- Closes the underside of a round electronics pod on a drone, and holds a lamp's lens.
- Datum: centre of the outer face, z up into the pod.
- Pod: bore of 75 mm; its rim lies at z 2.5.
- Inside stand four hexagonal posts, 5 mm across flats, with blind M2.5 threads, at x ±19 and y ±25 mm. Their ends lie at z 6.8.
- Lens: a 29.8 mm disc, flush with the outer face. Its 36 mm flange sits on the inside at z 1.2, where glue holds and seals it.
- Rain and spray from below must stay out, also along the screws.
- A depot must get it off with a screwdriver and a hex key, although the seal grips.
- Nothing may stick out below z 0.
- Needed: 800 a year.

This is a round lid with a seal on its rim, so it is turned from 6061 and then milled inside, and anodised against the weather.

The rim is 74.9 mm across. Its groove is 2 mm wide with a floor of 72.6 mm, which leaves 1.2 mm to the pod's bore and squeezes a 1.5 mm O-ring by 20%. Below the pod's rim the edge slopes in to 69 mm.

Milling leaves a 1.2 mm floor, where the lens flange sits, and 1.3 mm of wall behind the groove. The thinnest place lies between them: 0.6 mm, where the room's bottom corner comes near the sloping edge. It carries little more than the seal's drag. Four pads, 6.5 mm across, rise to the posts at z 6.8. The screws are countersunk flush. Each pad has a seat 4.5 mm wide and 0.6 mm deep for a 0.8 mm O-ring, so water that follows a screw stops there.

Two opposite slots, 1.4 mm high, open just below the pod's rim. A screwdriver in them levers on that rim and lifts the lid against its seal.

The model, in CadQuery:

```python
"""Bottom cover."""

import math
import cadquery as cq

CORNER = 3.2  # milled inside corners
LEAD_IN = 0.3
POD_Z = 2.5
POSTS = [(sx * 19, sy * 25) for sx in (-1, 1) for sy in (-1, 1)]  # about the pod's centre
COVER_D, COVER_H, COVER_FLAT_D, COVER_FLOOR, COVER_ROOM_D, COVER_PAD_D = 74.9, 6.8, 69, 1.2, 70, 6.5
ORING_Z = 4.7
GROOVE_D = 72.6
GROOVE_W = 2
SINK_D = 5.6  # ISO 10642 M2.5
PRY_Z, PRY_H, PRY_R, PRY_CUTTER_D = 1.2, 1.4, 34, 20  # two slots for a screwdriver, which levers against the pod's rim
PRY_ANGLES = [math.degrees(math.atan2(y, x)) for x, y in POSTS[1:3]]
LENS_HOLE = 30
COVER_SEAL_SEAT = (4.5, 0.6)
BOARD_HOLE = 2.7


def polar(radius, angle):
    """The point at a radius and an angle in degrees."""
    return radius * math.cos(math.radians(angle)), radius * math.sin(math.radians(angle))


def room_plan(diameter, boss, z):
    """A round room with a boss at each post, blended into its wall."""
    post, blend, reach = math.hypot(*POSTS[0]), diameter / 2 - CORNER, boss / 2 + CORNER
    along = (post**2 + blend**2 - reach**2) / (2 * post)
    across = math.sqrt(blend**2 - along**2)
    wall_angle = math.degrees(math.atan2(across, along))  # where a blend meets the wall

    # where a blend meets the boss
    x, y = post + (along - post) * boss / 2 / reach, across * boss / 2 / reach
    boss_r, boss_angle = math.hypot(x, y), math.degrees(math.atan2(y, x))

    angles = sorted(math.degrees(math.atan2(y, x)) for x, y in POSTS)
    previous = angles[-1] - 360
    plan = cq.Workplane("XY", origin=(0, 0, z)).moveTo(*polar(diameter / 2, previous + wall_angle))
    for angle in angles:
        plan = (
            plan.threePointArc(polar(diameter / 2, (previous + angle) / 2), polar(diameter / 2, angle - wall_angle))
            .tangentArcPoint(polar(boss_r, angle - boss_angle), relative=False)
            .threePointArc(polar(post - boss / 2, angle), polar(boss_r, angle + boss_angle))
            .tangentArcPoint(polar(diameter / 2, angle + wall_angle), relative=False)
        )
        previous = angle
    return plan.close()


r = COVER_D / 2
cover = (
    cq.Workplane("XZ")
    .polyline([(LENS_HOLE / 2, 0), (COVER_FLAT_D / 2, 0), (r, POD_Z), (r, COVER_H - LEAD_IN), (r - LEAD_IN, COVER_H), (LENS_HOLE / 2, COVER_H)])
    .close()
    .revolve(360, (0, 0, 0), (0, 1, 0))
)
groove = (
    cq.Workplane("XY", origin=(0, 0, ORING_Z))
    .circle(r + 1)
    .circle(GROOVE_D / 2)
    .extrude(GROOVE_W / 2, both=True)
)
cover = cover.cut(groove).cut(room_plan(COVER_ROOM_D, COVER_PAD_D, COVER_FLOOR).extrude(COVER_H))
cover = (
    cover.faces("<Z").workplane(origin=(0, 0, 0))
    .pushPoints(POSTS)
    .cskHole(BOARD_HOLE, SINK_D, 90)
)
cover = (
    cover.faces(">Z").workplane(origin=(0, 0, COVER_H))
    .pushPoints(POSTS)
    .hole(*COVER_SEAL_SEAT)
)
pry_slots = (
    cq.Workplane("XY", origin=(0, 0, PRY_Z))
    .pushPoints([polar(PRY_R + PRY_CUTTER_D / 2, angle) for angle in PRY_ANGLES])
    .circle(PRY_CUTTER_D / 2)
    .extrude(PRY_H)
)

result = cover.cut(pry_slots)
```
